The beam of an overhead robot is made of two steel tubes welded side by side. Its open ends need closing against dust and moisture.

- Each tube is 152.4 mm wide and 203.2 mm high, with a 4 mm wall and 10 mm outer corner radii. Together they are 304.8 mm wide.
- The closure is welded on all round and painted with the beam.
- The weld must not stand out beyond the tubes' sides, where seats are clamped and welded later.
- It carries no working load, but the beam may be nudged or set down on its end in transport.
- Up to 20 mm of extra length is free at each end.
- 120 a year.

One plate across both tubes closes them with a single seam, once the groove between the tubes is filled at the ends. I lay it on the tubes' ends instead of fitting it inside, because the tubes' inner corners and seam would need a fitted shape.

The plate is 300.8 × 199.2 mm, 2 mm smaller than the beam on every side. Half of the 4 mm wall stays visible as a ledge, and the fillet weld lies on it within the beam's outline. The corners have an 8 mm radius, which keeps the same ledge round the beam's four outer corners.

Where the tubes meet, at top and bottom, the ledge runs out. Their rounded corners leave a groove there, 8 mm wide at the plate's edge and 8 mm deep below it, which the fillet can't bridge and which would let moisture in behind the plate. Before the plate goes on, this groove must be filled with weld over the last 10 mm of the beam, and ground flush with the tubes' ends and outline.

It is laser-cut from 6.35 mm S235. That takes knocks in transport and adds only 6.35 mm to each end. It needs no holes.

The part in build123d (millimetres):

```python
"""Beam end plate."""

from build123d import *

T6 = 6.35
TUBE_A, TUBE_B, TUBE_R = 203.2, 152.4, 10
TUBE_WALL = 4


def outline(points):
    """A sketch through (x, y) or (x, y, corner radius)."""
    area = sum(a[0] * b[1] - b[0] * a[1] for a, b in zip(points, [*points[1:], points[0]]))
    with BuildSketch() as sketch:
        Polygon(*[p[:2] for p in (points if area > 0 else points[::-1])], align=None)
        for x, y, radius in (p for p in points if len(p) == 3):
            fillet(sketch.vertices().sort_by_distance((x, y, 0))[0], radius)
    return sketch.sketch


def oblong(x0, x1, y0, y1, radius=0):
    return outline([(x, y, radius) if radius else (x, y) for x, y in ((x0, y0), (x1, y0), (x1, y1), (x0, y1))])


def centred(a, b, radius=0):
    return oblong(-a / 2, a / 2, -b / 2, b / 2, radius)


with BuildPart() as part:
    extrude(centred(2 * TUBE_B - TUBE_WALL, TUBE_A - TUBE_WALL, TUBE_R - TUBE_WALL / 2), T6)

result = part.part
```
